Three small valves and a pressure sensor stick out behind a white PVC wall, right above a stepper motor; two hose barbs end 1 mm inside the wall's windows. If one of them weeps, the liquid must not reach the motor. Design what catches it.

Heights are from the motor's top, x from the middle valve, y rearward from the wall's rear face.

- Valves: x -16 to 16, out to y 33. Their undersides are at 11 close to the wall and at 16 further out.
- Barbs and sensor lie within x -26 to 26; the sensor's underside is at 12.
- The windows in the wall begin at 10.
- A drain hole, 4 mm across, goes through the wall at x 21, height 5.5, to a wet area in front.

Only drips are expected: water, alcohol, diluted bleach. It stays in place for life. 300 a year.

There are 11 mm between motor and valves, so this is a shallow tray: 8.5 mm high, from 1.5 to 10 mm above the motor. That leaves air below, and the rim ends level with the windows' lower edge.

It is milled from PVC, the wall's own material, so it can be solvent-welded on. That joint seals as well as holds, and no screw has to pierce the floor. The side toward the wall is left open, since the wall closes it.

Inside it measures 54 x 37 mm, which covers both barbs and reaches 4 mm past the valves' ends. Sides are 3 mm thick, for a good bonding edge, and the floor is 2 mm. The floor's top is at 3.5, level with the drain hole's lower edge, so little liquid stays behind. Should the hole clog, the tray still holds about 13 mL. The outer corners are rounded, 6 mm inside, for an ordinary end mill.

The part in FreeCAD (millimetres):

```python
"""Valve tray. Solvent-welded to the wall's rear face, between the valves and the stepper motor.

The brief's zero (middle valve, wall's rear face, motor's top) is at x 109, y 132, z 234 here.
"""

import math

import FreeCAD as App
import Part
from FreeCAD import Vector

BAY_BACK = 132
TRAY_X, TRAY_Z, TRAY_L, TRAY_WALL, TRAY_FLOOR = (80, 140), (235.5, 244), 40, 3, 2

(left, right), (low, high), back = TRAY_X, TRAY_Z, BAY_BACK + TRAY_L


def plan(inset, z):
    x0, x1, y1, radius = left + inset, right - inset, back - inset, 9 - inset
    bulge = radius * (1 - math.sqrt(0.5))
    a = Vector(x0, BAY_BACK, z)
    b = Vector(x1, BAY_BACK, z)
    c = Vector(x1, y1 - radius, z)
    d = Vector(x1 - radius, y1, z)
    e = Vector(x0 + radius, y1, z)
    f = Vector(x0, y1 - radius, z)
    edges = [
        Part.LineSegment(a, b).toShape(),
        Part.LineSegment(b, c).toShape(),
        Part.Arc(c, Vector(x1 - bulge, y1 - bulge, z), d).toShape(),
        Part.LineSegment(d, e).toShape(),
        Part.Arc(e, Vector(x0 + bulge, y1 - bulge, z), f).toShape(),
        Part.LineSegment(f, a).toShape(),
    ]
    return Part.Face(Part.Wire(edges))


tray = plan(0, low).extrude(Vector(0, 0, high - low))
tray = tray.cut(plan(TRAY_WALL, low + TRAY_FLOOR).extrude(Vector(0, 0, high - low)))

result = tray.removeSplitter()
Part.show(result)
```
